Cartons of up to 15 kg are held between two clamp fingers by friction alone, at 400 N, and their printed sides must not be marked. Each finger has two flat aluminium backing plates, 180 x 48 mm with 3 mm round corners, and each needs a gripping face; the clamp's opening is precious, so all that lies on a plate must stay under 8 mm. The faces meet dust and board edges all day and have to be replaced cheaply: 240 a year.

To hold 147 N between two faces at 400 N, friction must reach 147 / (2 x 400) = 0.18, before any acceleration. Rubber on board gives clearly more than that, where bare metal would leave little in hand. NBR also wears well against board edges.

The pad covers its whole backing plate, 180 x 48 mm, to keep the pressure low: even if one pad takes all 400 N, that is 0.05 MPa over its whole face, gentle on a flat carton's side. Solid rubber hardly gives at that pressure: with a modulus of about 4 MPa, 5 mm yields 0.05 / 4 x 5 = 0.06 mm. So a bulging or slightly skewed carton bears on part of the pad, and it is the board that gives. On a quarter of one pad, 400 N make 400 / (180 x 48 / 4) = 0.19 MPa, which is near what crushes the flutes of light corrugated board. Whether that marks the print is still open: the fullest cartons must be gripped at 400 N and looked at before the pads are ordered. The 5 mm are there to be worn down, and they leave 3 mm of the allowed depth unused.

The face is plain, with no holes, so no screw head can touch the carton; the pad is glued on. Corners of 3 mm follow the plate and are less easily peeled. It is cut by laser from sheet, which needs no mould for a part this simple.

The model, in FreeCAD:

```python
"""Pad."""

import FreeCAD as App
import Part
from FreeCAD import Vector

JAW_WIDTH = 180
PAD_HEIGHT = 48
PAD_RUBBER = 5
corner = 3

piece = Part.makeBox(JAW_WIDTH, PAD_HEIGHT, PAD_RUBBER, Vector(-JAW_WIDTH / 2, -PAD_HEIGHT / 2, 0))
upright_edges = [e for e in piece.Edges if abs(e.CenterOfMass.z - PAD_RUBBER / 2) < 1e-6]
piece = piece.makeFillet(corner, upright_edges)

result = piece
Part.show(result)
```
